This surround closes the front of a toy drone's tilting camera and frames the lens. Buyers see it first, so the lens should stand out against a black body.

Measured from the front face of the camera's case, in mm:

- Case: outside 16.9 x 10.9 with corners of 1.8; mouth 14.8 x 8.8 with corners of 0.7.
- Lens mask: 11.5 x 5.9, from 0.6 behind the face to 0.4 ahead of it. It must show fully and must not be touched.
- It goes on from the front, last of all, and centres itself.
- In a nose-down crash it meets the ground before the lens does.
- No sharp edges.
- 200,000 a year.

To protect the lens, the surround has to stand ahead of the mask. At 1.3 mm thick it does so by 0.9 mm. Its outline is the case's own, 16.9 x 10.9, and the outer front edge is rounded by 0.5.

A rim behind it enters the case's mouth by 1.4 mm. At 14.68 x 8.68 it has 0.06 mm of play on each side, so it centres the surround and gives the glue a second face. It tapers by 2° to start easily.

The window is 12 x 6.4 just behind its front edge and narrows slightly inward. That leaves about 0.2 mm round the mask, and lets the window draw from the front half of the mould. Left square, the window's front edge would lie where a fingertip can reach it, and the surround would miss the need for no sharp edges. So that edge is rounded by 0.3 mm; the rounding ends 0.6 mm ahead of the mask and leaves the gap round it as it is.

ABS moulds crisply and takes both glue and paint. A coat of silver sets the lens off from the black body.

The model, in build123d:

```python
"""Camera bezel. z points forward from the camera's tilt axis; the front face of the case is at z = 8.8."""

from build123d import *

WALL = 1.1
DRAFT = 1
CAMERA_SIZE = (17, 11)
CAMERA_FRONT = 8.8
BEZEL_THICK = 1.3
BEZEL_WINDOW = (12, 6.4)


def camera_outline(grow=0.0):
    return RectangleRounded(CAMERA_SIZE[0] + 2 * grow, CAMERA_SIZE[1] + 2 * grow, 1.8 + grow, mode=Mode.PRIVATE)


with BuildPart() as bezel:
    with BuildSketch(Plane.XY.offset(CAMERA_FRONT)):
        add(camera_outline(-0.05))
    extrude(amount=BEZEL_THICK)
    fillet(bezel.edges().group_by(Axis.Z)[-1], 0.5)
    with BuildSketch(Plane.XY.offset(CAMERA_FRONT)):
        add(camera_outline(-WALL - 0.06))
    extrude(amount=-1.4, taper=2 * DRAFT)
    with BuildSketch(Plane.XY.offset(CAMERA_FRONT + BEZEL_THICK)):
        RectangleRounded(*BEZEL_WINDOW, 1.5)
    extrude(amount=-BEZEL_THICK - 1.4, taper=2 * DRAFT, mode=Mode.SUBTRACT)
    fillet(bezel.faces().sort_by(Axis.Z)[-1].inner_wires()[0].edges(), 0.3)  # a fingertip can reach the window's front edge

result = bezel.part
```
